- Function: closes the top of a toy excavator's undercarriage, locks the keel down and gives the cab sides a level seat.
- Datum: deck centre, x to the rear, underside on the tracks' top edges.
- Tracks: four upward tabs, 23 x 3 mm and 3 mm high, centred at x = ±34, y = ±28.5.
- Keel: 3 mm thick, on the centre line. It rises through the deck from x = -55.5 to 56.5. A heel from x = 56.5 to 63.5 stops at the underside and must be held down.
- Cab sides: two 3 mm edges stand on the top face at y = ±15.5.
- Load: under 2.1 N of cab, arm and payload.
- Room: 160 mm long, 80 mm wide.
- Fitted from above by a child, without glue or tools.
- 20,000 a year, with no dedicated tooling.

One flat plate can do all three jobs if it drops straight down over the keel. It is laser-cut from 3 mm plywood, so its top lies flush with the 3 mm track tabs.

Four slots measure 22.8 x 2.92 mm. They are 0.2 mm shorter than the tabs and grip along their length. The outline of 133 x 70 mm leaves 5 mm of wood outside them.

The keel passes through a slit 3.2 mm wide, which slides freely and leaves the gripping to the tracks. The slit is open at the front edge and ends at x = 57, half a millimetre behind the keel's upper part. The 9.5 mm of solid wood behind it covers the heel and holds it down. That strip also joins the deck's two halves, so the four track tabs are needed to keep them in line. Corners have a 2 mm radius.

The part in FreeCAD (millimetres):

```python
"""Deck."""

import FreeCAD as App
import Part
from FreeCAD import Vector

SHEET = 3  # set to the measured thickness of each batch
GRIP = 0.2  # every slot is this much shorter than its tab: twice the laser's scatter, whatever the sheet's thickness
PINCH = 0.08  # light press across a tab, which no joint relies on
SLOT = SHEET - PINCH
NIB_GRIP, NIB_L = 0.3, 2  # crush nibs, only for a slit that must grip; the deck's slit has none
SLIP = 0.2  # where a piece slides to its place
LEAD = 0.5  # lead-in on tabs and slits
SIDE_PLAY = 0.5  # between nested plates
TRACK_Y = 28.5
DECK_X, DECK_L, DECK_W, DECK_R = 6.5, 133, 70, 2
DECK_TAB, DECK_PITCH, DECK_SLIT = 23, 68, SHEET + SLIP
KEEL_REAR = 63


def slit(depth, width=SLOT, nibs=True):
    """A slit along X from a mouth with lead-ins at the origin; if nibs is true, with a crush nib half way along each side."""
    nib = [((depth - NIB_L) / 2, width / 2), (depth / 2, (SHEET - NIB_GRIP) / 2), ((depth + NIB_L) / 2, width / 2)] if nibs else []
    half = [(-SHEET, width / 2 + LEAD), (0, width / 2 + LEAD), (LEAD, width / 2), *nib, (depth, width / 2)]
    points = [Vector(x, -y, 0) for x, y in half] + [Vector(x, y, 0) for x, y in half[::-1]]
    return Part.Face(Part.makePolygon(points + points[:1]))


deck = Part.makeBox(DECK_L, DECK_W, SHEET, Vector(-DECK_L / 2, -DECK_W / 2, 0))
deck = deck.makeFillet(DECK_R, [e for e in deck.Edges if e.BoundBox.ZLength > SHEET / 2])

cuts = []
slot_l = DECK_TAB - GRIP
for x in (-DECK_PITCH / 2, DECK_PITCH / 2):
    for y in (-TRACK_Y, TRACK_Y):
        cuts.append(Part.makeBox(slot_l, SLOT, SHEET, Vector(x - slot_l / 2, y - SLOT / 2, 0)))

keel_slit = slit(KEEL_REAR + SIDE_PLAY - DECK_X + DECK_L / 2, DECK_SLIT, nibs=False)
keel_slit.translate(Vector(-DECK_L / 2, 0, 0))
cuts.append(keel_slit.extrude(Vector(0, 0, SHEET)))

result = deck.cut(cuts)
Part.show(result)
```
